Four legs carry the body of a 20.4 kg drone above its landing skids. Each leans 16° from upright. Distances run up the leg from the skid's axis.

- Foot joint: 22.25 mm bore, seat at 13 mm.
- Cross-brace joint: slides on, 22.25 mm bore; 3.3 mm locating hole at 175.3 mm, fore and aft.
- Side-rail joint: the same bore, centred at 281.4 mm; 3.3 mm locating hole, across the craft.
- Body socket: 22.2 mm bore from 412.7 to 442.7 mm; 4.3 mm cross-hole at 425.7 mm, fore and aft.
- Hard landing: one leg may take 230 N, upright, at the skid.
- A bent leg must be cheap to replace.
- Rain and spray; 400 a year.

Both end seats are square and every joint slides on, so a straight length of drawn tube is enough: 22 mm outside and 429.7 mm long, sawn, cross-drilled and anodised. It is also cheap to replace, though its bonded socket goes with it.

The wall follows from the landing. At the socket's mouth the foot lies 114 mm to the side, so 230 N bends the leg with 26 N m if the braces do not help. A 1 mm wall gives 331 mm³ and 79 MPa, a third of what 6061-T6 stands.

The holes go through both walls: 3.3 mm at 162.3 and 268.4 mm from the lower end, and 4.3 mm at 412.7 mm. The first and last run fore and aft, where the leg's sideways bending leaves the wall almost unstressed.

The part in build123d (millimetres):

```python
"""Leg. z runs up the tube from its lower end, which lies 13 mm up the leg from the skid's axis; y runs fore and aft."""

import math
from build123d import *

ARM_Z = 482
CLEAR = {3: 3.4, 4: 4.3, 6: 6.4}
PLATE_T = 2.5
ROOT_H = 48
FLOOR_Z = ARM_Z - ROOT_H / 2
BELLY_Z = FLOOR_Z - PLATE_T
SKID_SLEEVE_D = 33
SKID_Z = SKID_SLEEVE_D / 2
LEG_SPLAY, LEG_D, BAR_D = 16, 22, 20
TUBE_WALL = 1
BAR_Z, RAIL_Z = 185, 287
TEE_WALL = 3
RIVET_HOLE = 3.3
SOCKET_FLOOR = 14
SOCKET_BOLT = 31


def leg_length(z):
    """How far up the leg a height lies."""
    return (z - SKID_Z) / math.cos(math.radians(LEG_SPLAY))


LEG_SEAT = BAR_D / 2 + TEE_WALL
LEG_L = leg_length(BELLY_Z) - SOCKET_FLOOR - LEG_SEAT
DOWN = (Align.CENTER, Align.CENTER, Align.MAX)
TO_X = Rot(0, 90, 0)


def drill(d, depth):
    Cylinder(d / 2, depth, align=DOWN, mode=Mode.SUBTRACT)


def tube(d, bore, length, *drilled):
    """drilled: (mouth, diameter, depth)"""
    with BuildPart() as piece:
        with BuildSketch():
            Circle(d / 2)
            Circle(bore / 2, mode=Mode.SUBTRACT)
        extrude(amount=length)
        for mouth, hole, depth in drilled:
            with Locations(mouth):
                drill(hole, depth)
    return piece.part


def cross_hole(d, z, angle, hole, walls=2):
    """A hole through one or both walls of a tube, from the side at that angle."""
    return Rot(0, 0, angle) * Pos(d / 2, 0, z) * TO_X, hole, walls * d / 2


LEG_HOLES = [cross_hole(LEG_D, LEG_L + SOCKET_FLOOR - SOCKET_BOLT, 90, CLEAR[4])] + [
    cross_hole(LEG_D, leg_length(z) - LEG_SEAT, angle, RIVET_HOLE) for z, angle in ((BAR_Z, 90), (RAIL_Z, 0))]

result = tube(LEG_D, LEG_D - 2 * TUBE_WALL, LEG_L, *LEG_HOLES)
```
